- An aircraft's castoring nose wheel hangs on an upright steel tube that turns in two bushed blocks. One collar sits under the lower block and one over the upper, and they keep the tube from sliding.
- Datum: the tube's axis.
- Tube: 60 outside, 5 wall, cross-drilled 10 mm from side to side.
- A flat bulkhead stands 50 ahead of the axis. The wheel must stop against it after 45° of swivel either way, without extra parts.
- The lower collar bears on a rubber buffer, 82 outside and 60.5 inside.
- Load: 7.3 kN up the tube in a hard landing.
- Outdoors. 24 a year.

The collar has to hold the tube endways and limit its swivel, so I put both in one profile, laser-cut from 19.05 mm 7075-T6.

The round part is 82 mm across, to cover the buffer, with a 60.3 mm bore for the tube. Two ears, 23.6 mm deep, make it 117.6 mm wide. Their corners are 60 mm from the axis. Straight ahead they clear the bulkhead; at 45° a corner reaches 49.95 mm forward and meets it. The shape is symmetrical, so it stops both ways and either face can be up.

A 10 × 100 mm dowel through the ears and the tube carries the load. In double shear it sees 7,300 / 157 = 46 MPa. It bears on 20 mm of collar each side, 7,300 / (2 × 20 × 10) = 18 MPa. The plate leaves 4.5 mm of metal above and below the dowel.

Left bare, the collar would miss the outdoor need: 7075-T6 pits in the wet, and faster against the steel tube and dowel. So it is anodised 0.015 mm thick and sealed after drilling. The film adds less than 0.01 mm to a face, which neither the stop nor the 0.15 mm round the tube will notice. The dowel's hole is plugged in the bath to keep its size, and the dowel is driven in with wet primer, which protects the bare hole. The corners will lose their film where they strike the bulkhead, and are touched up with primer when the gear is serviced.

The part in CadQuery (millimetres):

```python
"""Strut collar. Its ears meet the bulkhead at each end of the swivel."""

import math
import cadquery as cq

SLAB = 19.05

BLOCK_AXIS = 50
STRUT = (60, 5)
COLLAR = SLAB
SWIVEL = 45

reach = 60
ear = math.radians(SWIVEL) + math.acos((BLOCK_AXIS - 0.05) / reach)
x, y = reach * math.sin(ear), reach * math.cos(ear)

dowel = cq.Workplane("YZ").circle(10 / 2).extrude(reach, both=True)

collar = (
    cq.Workplane("XY")
    .circle(41)
    .extrude(COLLAR / 2, both=True)
    .union(cq.Workplane("XY").box(2 * x, 2 * y, COLLAR))
    .faces(">Z")
    .workplane(origin=(0, 0, 0))
    .hole(STRUT[0] + 2 * 0.15)
    .cut(dowel)  # for the dowel; plugged while the collar is anodised
)

result = collar
```
